Two sliding plates in a busway switch unit, the cover's hook and the switch's slide, each run on a pair of these guides. That makes four per unit and 12,000 a year.

Each guide stands on a 2 mm steel sheet, in a hole of 4.1 mm, or 4.3 mm where the sheet is powder coated. From the sheet outwards it carries:

- a nylon spacer, 6.2 mm bore, 12 mm outside, 2.5 mm thick;
- the sliding plate, 2 mm thick, with a slot 6.2 mm wide.

The plate must slide freely, up to 35 mm, without lifting off. The slides are greased, and the air is dry and indoor. The back of the sheet can be reached during assembly.

The highest load comes from the hook. When the cover is pulled, one guide takes 151 N sideways, at the middle of the sliding plate, 3.6 mm from the sheet.

At 12,000 a year, a small stepped pin is a job for cold heading, which wastes no bar. I make it a shoulder rivet in C10C, soft enough for its tail to be spun over, and zinc plate it.

The shoulder is 6 mm in diameter, 0.2 mm under the slot's width. It is 4.75 mm long against 4.5 mm of spacer and plate, so 0.25 mm of play remains however tightly the rivet is set. The 9 mm head overlaps the slot by 1.4 mm on each side and keeps the plate on.

The tail is 4 mm in diameter. It passes through the 2 mm sheet and sticks out 2.25 mm, which spins into a head 6 mm across and 1 mm thick. Riveting leaves nothing to work loose, as a nut could.

The tail is also the weakest section. Taking the full bending without help from the shoulder's face, it sees 151 x 3.6 / (π x 4³ / 32) = 87 MPa, which is low for this steel.

The model, in CadQuery:

```python
"""Long stud as riveted, the sheet's face at z = 0. It is cold headed with a straight tail, 4 mm across and 4.25 mm long."""

import cadquery as cq

PLATE = 2
GAP = 0.25
LAYER_3 = GAP + 2 * (PLATE + GAP)
STUD_D = 6
STUD_TAIL = 4
STUD_HEAD = (9, 1.8)


def stepped(steps, start=0):
    """A round piece from its (diameter, length) steps, up from z = start."""
    p = cq.Workplane("XY")
    for d, length in steps:
        p = p.union(cq.Workplane("XY", origin=(0, 0, start)).circle(d / 2).extrude(length))
        start += length
    return p


tail = STUD_TAIL
steps = [(STUD_D, LAYER_3), STUD_HEAD]

end = (1.5 * tail, 1)

result = stepped([end, (tail, PLATE), *steps], -PLATE - end[1])
```
